- Carries a turning radar, with a camera head on its housing, above a drone's nose: 0.5 kg, centred about 100 mm up. Allow for 10 g in any direction.
- Datum: the radar's axis at the surface of the nose's top cover; y rearward.
- Frame deck: 53 mm below the datum, with two M5 threads beneath it at x = ±15, y = 34. The slot in the cover is 58 mm wide there and ends at y = 47.
- Radar motor: 32 mm across; its flange has M3 screws at x = ±22, y = 0.
- Housing: a plastic tube, 108 mm outside and 103 inside, that comes down onto an O-ring 103 × 2 to 4.55 mm above the datum. Three M3 screws at height 11 mm, at 30°, 150° and 270°.
- Two leads with 12 mm plugs must get from below the cover into the housing, behind the motor.
- Rain and hose-down; 10,000 a year.

The radar's axis lies 34 mm ahead of the only screws, so the part is a disc on an offset post. The post is hollow, and the leads go up inside it. That makes it a natural die casting, in A380.

The post measures 56 × 24 mm, with 2.5 mm walls, and fits the cover's slot with 1 mm on each side. Its 4 mm floor takes the two M5 screws. At 10 g fore and aft the load is 50 N, about 150 mm above the deck: 7.5 N m, or roughly 340 N in each screw.

The disc is 108 mm across and 3 mm thick. A ring on it, 102.4 mm outside, centres the housing and holds its three side screws. The O-ring lies outside that ring and is squeezed from 2 to 1.55 mm. It does not seal the side screws: they pierce the housing above it, at 11 mm, and hose water that got past their heads could rise behind the housing's wall and over the ring's top, at 16 mm. So each of the three is set in neutral-cure silicone sealant, under its head and in its hole through the housing. The sealant must cure before the first hose-down, and be renewed whenever the housing has been off.

A 20 mm hole in the post's front wall, below the cover, takes a grommet that the plugs can still pass. The two holes in the foot are cast, the others drilled; powder coating protects the rest.

The model, in FreeCAD:

```python
"""Radar base."""

import math
import FreeCAD as App
import Part
from FreeCAD import Vector

DOWN = Vector(0, 0, -1)


def tan(degrees):
    return math.tan(math.radians(degrees))


def polar(r, degrees):
    return r * math.cos(math.radians(degrees)), r * math.sin(math.radians(degrees))


FRAME_Z = 692
BEAM_H = 62
DECK_T = 4
DECK_TOP = FRAME_Z + BEAM_H / 2 + DECK_T
CROSSBEAM_Y = {"front": -266, "rear": 104}
CROSS_SCREWS = (-135, -15, 15, 135)
RADAR_Y = -300
RADAR_Z = 780
RADAR_D = 108
RADOME_SCREWS = (30, 150, 270)


def rounded(width, height, radius, at, z):
    """A rectangular wire with round corners, centred on at."""
    x, y = width / 2 - radius, height / 2 - radius
    arcs = []
    for i, (sx, sy) in enumerate([(1, 1), (-1, 1), (-1, -1), (1, -1)]):
        centre = Vector(at[0] + sx * x, at[1] + sy * y, z)
        arcs.append(Part.makeCircle(radius, centre, Vector(0, 0, 1), 90 * i, 90 * (i + 1)))
    edges = []
    for arc, following in zip(arcs, arcs[1:] + arcs[:1]):
        edges += [arc, Part.makeLine(arc.valueAt(arc.LastParameter), following.valueAt(following.FirstParameter))]
    return Part.Wire(edges)


def pad(width, height, radius, at, start, end, draft):
    """Extrudes the rounded rectangle from start to end, narrowing by the draft."""
    inset = abs(end - start) * tan(draft)
    return Part.makeLoft([
        rounded(width, height, radius, at, start),
        rounded(width - 2 * inset, height - 2 * inset, radius - inset, at, end),
    ], True, True)


def drill(shape, holes):
    """Drilled and tapped holes, all through the wall; a thread is plain, at its major diameter."""
    cuts = [Part.makeCylinder(d / 2, depth + 1, at - along, along) for at, along, d, depth in holes]
    return shape.cut(cuts)


PEDESTAL = (56, 24, 11)
PEDESTAL_AT, PEDESTAL_FOOT = (0, CROSSBEAM_Y["front"] - RADAR_Y), DECK_TOP - RADAR_Z
RADAR_MOTOR_SCREWS, RADOME_SCREW_Z = [(22, 0), (-22, 0)], 11  # the housing's screws lie above its O-ring, so they are set in sealant
RADAR_CABLE_HOLE = (Vector(0, PEDESTAL_AT[1] - 11.6, -22), Vector(0, 1, 0), 20, 4)  # the leads' 12 mm plugs pass its grommet
RADAR_BASE_HOLES = [(Vector(*polar(51, a), RADOME_SCREW_Z), Vector(*polar(-1, a), 0), 3, 7) for a in RADOME_SCREWS] + [RADAR_CABLE_HOLE] + [
    (Vector(x, y, 3), DOWN, 3, 6) for x, y in RADAR_MOTOR_SCREWS]


def radar_base_casting():
    """A disc on a hollow pedestal; z = 0 lies on the top cover."""
    length, width, corner = PEDESTAL
    base = Part.makeCone(RADAR_D / 2, RADAR_D / 2 - 3 * tan(2), 3)
    base = base.cut(Part.makeBox(20, 6.5, 3, Vector(-10, RADAR_D / 2 - 0.5, 0)))  # flat for the gate
    rim = Part.makeCone(51.2, 50.9, 13, Vector(0, 0, 3)).cut(Part.makeCone(47.4, 47.8, 13, Vector(0, 0, 3)))
    base = base.fuse(rim).removeSplitter()
    base = base.fuse(pad(length, width, corner, PEDESTAL_AT, 0, PEDESTAL_FOOT, 1)).removeSplitter()
    base = base.cut(pad(length - 5, width - 5, corner - 2.5, PEDESTAL_AT, 3, PEDESTAL_FOOT + 4, 1.3))
    for x in CROSS_SCREWS[1:3]:
        base = base.cut(Part.makeCone(2.9, 2.9 - 4 * tan(2), 4, Vector(x, PEDESTAL_AT[1], PEDESTAL_FOOT + 4), DOWN))
    return base.removeSplitter()


result = drill(radar_base_casting(), RADAR_BASE_HOLES)
Part.show(result)
```
